- Guards the air intake in a drone's nose, and keeps knocks off a woven mesh with 0.3 mm openings.
- Sits against the inner face of the nose wall. The mesh and a plastic baffle lie behind it.
- Datum: middle of the nose, at arm-axis height. The wall's opening is 92 × 28 mm, centred 27 mm below.
- Two 2.9 mm screws come through the wall at 54 mm either side, 46 mm below the datum, and bite into the baffle.
- The shell's floor is 53 mm below the datum.
- A fan draws 11 m³/h through an annulus of about 750 mm².
- Outdoors in rain, -10 to 50 °C.
- 300 a year.

The guard is flat and has only to be stiff and open, so it is laser-cut from 1.5 mm 6061 sheet, tumbled and anodised. No mould or bend is needed.

The plate is 117 × 42 mm, which overlaps the opening on every side and takes in both screws. Seven upright slots, 8 × 25 mm, stand at 13 mm pitch and leave 5 mm bars. Together they open about 1,400 mm², nearly twice the fan's annulus. At 11 m³/h the air passes at about 2.2 m/s, before the mesh takes its share.

Both screws lie below the opening, so the sheet's own stiffness keeps the upper edge against the wall. The 3.4 mm holes clear the screws, which pull grille, mesh and baffle together.

The model, in CadQuery:

```python
"""Vent grille."""

import cadquery as cq

M3_CLEAR = 3.4
VENT_H = 32
VENT_Z = -27
VENT_SCREW_X = 54
VENT_SCREW_Z = -46
GRILLE_T = 1.5
VENT_SLOTS = 7
VENT_PITCH = 13
VENT_SCREWS = [(x, VENT_SCREW_Z) for x in (-VENT_SCREW_X, VENT_SCREW_X)]
VENT_FRAME = (2 * VENT_SCREW_X + 9, VENT_H + 10, VENT_Z - 2)  # width, height and middle of grille, mesh and baffle
thickness = GRILLE_T
slots = True

sheet = (
    cq.Workplane("XY")
    .center(0, VENT_FRAME[2])
    .rect(*VENT_FRAME[:2])
    .extrude(thickness)
    .edges("|Z")
    .fillet(3)
    .faces(">Z")
    .workplane(origin=(0, 0, 0))
    .pushPoints(VENT_SCREWS)
    .hole(M3_CLEAR)
)
if slots:
    sheet = sheet.cut(
        cq.Workplane("XY")
        .center(0, VENT_Z)
        .rarray(VENT_PITCH, 1, VENT_SLOTS, 1)
        .rect(VENT_PITCH - 5, VENT_H - 7)
        .extrude(thickness)
        .edges("|Z")
        .fillet(1.5)
    )

result = sheet
```
